This block guides a 1.8 mm cord out of its sheath, round a sheave and down to the wearer's thigh, while it swings to follow the leg. Make 400 a year.

Origin on the swing axis, x along the incoming cord.
- It swings between two fixed lugs at x = -18 and 20.5.
- A brass ferrule, 7.5 across, enters from the first lug and ends at x = -13. A liner flange, 5 across and 0.4 thick, lies on its end and must carry no thrust.
- A 5 mm steel pin enters from the second lug and ends at x = 14.5.
- Sheave: 26 across, 7 wide, hub 7.8 wide, cord radius 11, on a sleeve axle 5 x 14.

The cord pulls up to 420 N in a stumble, and the sheath pushes back on the block with as much. At other times the cord hangs slack, and it must not leave the sheave. Dust and rain are normal.

The cord must run in along the swing axis, so the sheave's centre lies 11 beside it. The block is then a bar 13 x 14 on the axis, joined to a disc 26 across round the sheave. It is printed in PA12, because the slot, recess and blind bores come from three directions.

The slot is 27.2 across and 7.8 wide, with a 3.1 cheek on each side. Its roof passes 0.6 over the sheave's rim, less than the cord's 1.8, so slack cord stays in the groove.

The ferrule's socket is 7.8 across and 4.5 deep. Its floor takes the sheath's 420 N on the ring between 5.4 and the ferrule's chamfer at 6.9: 29 MPa, the highest pressure in the part. A recess 5.4 x 0.6 keeps the liner's flange out of that load.

The pin's bore is 5.3. The pin carries 339 N over 5.5 mm of length, or 12 MPa. The bar is 37.5 long and leaves 0.5 at each lug.

CAD program (CadQuery, mm):

```python
"""Sheave block."""

import cadquery as cq

SWIVEL_ENDS, SWIVEL_HALF, SWIVEL_PLAY, SWIVEL_BORE_L = (-17.5, 20), 6.5, 0.3, 4.5  # it swings about the tendon as it leaves the sheath
PIVOT_PIN = (5, 14)
PIVOT_SEAT = 8
SHEAVE_R = 11
SHEAVE_D = 26
SHEAVE_HUB = (9, 7.8)
SHEAVE_PLAY = 0.6
AXLE, AXLE_HOLE = (5, 14), 5.2  # a sleeve nut that carries the sheave, and its hole in the cheeks
FERRULE_D = 7.5
FERRULE_L = 14
ANCHOR_SOCKET_X = SWIVEL_ENDS[0] + SWIVEL_BORE_L
FLANGE_RECESS = (5.4, 0.6)
PIVOT_PIN_X = SWIVEL_ENDS[1] + 0.5 + PIVOT_SEAT


def rod_x(d, x0, x1):
    return cq.Workplane("YZ", origin=(x0, 0, 0)).circle(d / 2).extrude(x1 - x0)


def make_sheave_block():
    """Turns the tendon down to the thigh on a sheave; its roof keeps slack tendon in the groove"""
    x0, x1 = SWIVEL_ENDS
    axle = cq.Workplane("XY", origin=(0, -SHEAVE_R, 0))
    body = (
        cq.Workplane("XY", origin=(x0, 0, 0))
        .box(x1 - x0, 2 * SWIVEL_HALF, AXLE[1], centered=(False, True, True))
        .edges("|X")
        .fillet(2.5)
    )
    return (
        body.union(axle.circle(SHEAVE_D / 2).extrude(AXLE[1] / 2, both=True))
        .cut(axle.circle(SHEAVE_D / 2 + SHEAVE_PLAY).extrude(SHEAVE_HUB[1] / 2, both=True))
        .cut(axle.circle(AXLE_HOLE / 2).extrude(AXLE[1], both=True))
        .cut(rod_x(FERRULE_D + SWIVEL_PLAY, ANCHOR_SOCKET_X - FERRULE_L, ANCHOR_SOCKET_X))
        .cut(rod_x(4, ANCHOR_SOCKET_X, ANCHOR_SOCKET_X + SHEAVE_R))
        .cut(rod_x(FLANGE_RECESS[0], ANCHOR_SOCKET_X, ANCHOR_SOCKET_X + FLANGE_RECESS[1]))
        .cut(rod_x(PIVOT_PIN[0] + SWIVEL_PLAY, PIVOT_PIN_X - PIVOT_PIN[1] - 0.5, PIVOT_PIN_X))
    )


result = make_sheave_block()
```
